A servo steers the front wheel of a sweeping robot through a gear on top of the wheel's fork. Heights are from the fork's upper face, on which the gear lies.
- Two pinions mesh with it: module 2, 20 teeth, 20° pressure angle, 120 mm from the steering axis, with teeth from 1 to 18 mm high. One drives; the other turns an encoder.
- Above it is a ring bearing whose lower face is at 20 mm. Its turning inner ring has a bore of 80 and ten M5 threads on a 97 circle. Its standing outer ring begins at a diameter of 122.6.
- The ten screws come from below, through fork and gear, and the gear must run true to the bearing.
- Steering torque: 110 N·m, peak 160; 65° each way.
- Grease, some grit. 300 a year.

The centre distance and the pinions fix 100 teeth of module 2, a 5:1 step. At the 100 mm pitch radius, 160 N·m is 1600 N on a tooth. With 16 mm of face in mesh the bending stress is about 1600 / (16 × 2 × 0.45) = 111 MPa. C45 bears that without hardening, so the blank is turned, drilled and hobbed, then zinc plated. The teeth are cut 0.12 mm thinner, for backlash.

The toothed rim stops at 17 mm. A shoulder of 120 mm diameter goes on to 20 mm and meets only the bearing's inner ring. So the rim turns 3 mm clear of the standing ring.

Above the shoulder a spigot of 79.96 mm, 4 mm high, enters the bearing's bore and centres gear and bearing. Ten 5.5 mm holes let the M5 screws clamp fork, gear and bearing as one stack. The middle is open, with a bore of 56 mm.

CAD program (build123d, mm):

```python
"""Steering gear."""

import math
from build123d import *

SLEW_RING, SLEW_PCD, SLEW_SCREWS = (80, 165, 22), (97, 148), 10
MODULE = 2
GEAR_TEETH = 100
BACKLASH = 0.12
GEAR_W = 17
GEAR_H = 20
Z = Vector(0, 0, 1)
CUT = Mode.SUBTRACT


def ring(diameter, count, first=0, centre=(0, 0)):
    """Points on a bolt circle."""
    turns = [math.radians(first + 360 * k / count) for k in range(count)]
    return [(centre[0] + diameter / 2 * math.cos(t), centre[1] + diameter / 2 * math.sin(t)) for t in turns]


def path(corners, closed=True):
    """A wire through corners (u, v) or (u, v, radius)."""
    spots, count, runs = [Vector(c[0], c[1]) for c in corners], len(corners), []
    for k, (corner, spot) in enumerate(zip(corners, spots)):
        if len(corner) > 2 and corner[2]:
            back, on = (spots[k - 1] - spot).normalized(), (spots[(k + 1) % count] - spot).normalized()
            half = math.acos(back.dot(on)) / 2
            leg, crown = corner[2] / math.tan(half), corner[2] / math.sin(half) - corner[2]
            runs.append([spot + back * leg, spot + (back + on).normalized() * crown, spot + on * leg])
        else:
            runs.append([spot])
    edges = []
    for k, run in enumerate(runs):
        edges += [Edge.make_three_point_arc(*run)] if len(run) == 3 else []
        if (closed or k < count - 1) and (runs[(k + 1) % count][0] - run[-1]).length > 1e-6:
            edges.append(Edge.make_line(run[-1], runs[(k + 1) % count][0]))
    return Wire(edges)


def figure(corners, grow=0):
    """The face inside such a wire, grown all round."""
    wire = path(corners).offset_2d(grow) if grow else path(corners)
    face = Face(wire)
    return face if face.normal_at().Z > 0 else -face


def turned(profile, lead_in=0.5):
    """Revolves a half section, given as (diameter, z) or (diameter, z, radius), about z in the open part. Its square outer corners get a lead-in."""
    spots = [Vector(p[0] / 2, p[1]) for p in profile]
    sense, corners = sum(a.cross(b).Z for a, b in zip(spots, spots[1:] + spots[:1])), []
    for k, spot in enumerate(spots):
        back, on = spots[k - 1] - spot, spots[(k + 1) % len(spots)] - spot
        if lead_in and spot.X and len(profile[k]) == 2 and on.cross(back).Z * sense > 0 and abs(back.dot(on)) < 1e-6 and min(back.length, on.length) > 2.1 * lead_in:
            corners += [tuple(spot + way.normalized() * lead_in)[:2] for way in (back, on)]
        else:
            corners.append((spot.X, spot.Y, *profile[k][2:]))
    revolve(Plane.XZ * figure(corners), Axis.Z)


def drill(points, diameter, start, end):
    """Holes along z in the open part."""
    add([Solid.make_cylinder(diameter / 2, abs(end - start), Plane(origin=(*p, min(start, end)))) for p in points], mode=CUT)


def tooth_gaps(teeth, height):
    """Cuts involute teeth into the open part, the first on +x."""
    pitch, pressure = MODULE * teeth / 2, math.radians(20)
    base, root, tip = pitch * math.cos(pressure), pitch - 1.25 * MODULE, pitch + MODULE + 0.3
    involute = lambda r: math.tan(math.acos(base / r)) - math.acos(base / r)
    half = lambda r: (math.pi * MODULE / 2 + BACKLASH) / (2 * pitch) - involute(pitch) + involute(max(r, base))
    low = max(base, root + 0.38 * MODULE)
    flank = [Vector(r * math.cos(half(r)), r * math.sin(half(r))) for r in (low + (tip - low) * (k / 5) ** 1.5 for k in range(6))]
    foot = Vector(root * math.cos(half(low) * 0.45), root * math.sin(half(low) * 0.45))
    side = [Edge.make_spline(flank), Edge.make_tangent_arc(flank[0], flank[0] - flank[1], foot)]
    across = [Edge.make_line(p, (p.X, -p.Y)) for p in (foot, flank[-1])]
    gap = Solid.extrude(Face(Wire(side + across + [e.mirror(Plane.XZ) for e in side])), Z * height)
    add([gap.rotate(Axis.Z, 360 * (k + 0.5) / teeth) for k in range(teeth)], mode=CUT)


def make_gear_blank():
    tip = MODULE * (GEAR_TEETH + 2)
    with BuildPart() as blank:
        turned([(56, 0), (tip, 0), (tip, GEAR_W), (120, GEAR_W), (120, GEAR_H), (SLEW_RING[0] - 0.04, GEAR_H), (SLEW_RING[0] - 0.04, GEAR_H + 4), (56, GEAR_H + 4)])
        drill(ring(SLEW_PCD[0], SLEW_SCREWS), 5.5, 0, GEAR_H)
    return blank.part


with BuildPart() as gear:
    add(make_gear_blank())
    tooth_gaps(GEAR_TEETH, GEAR_W)

result = gear.part
```
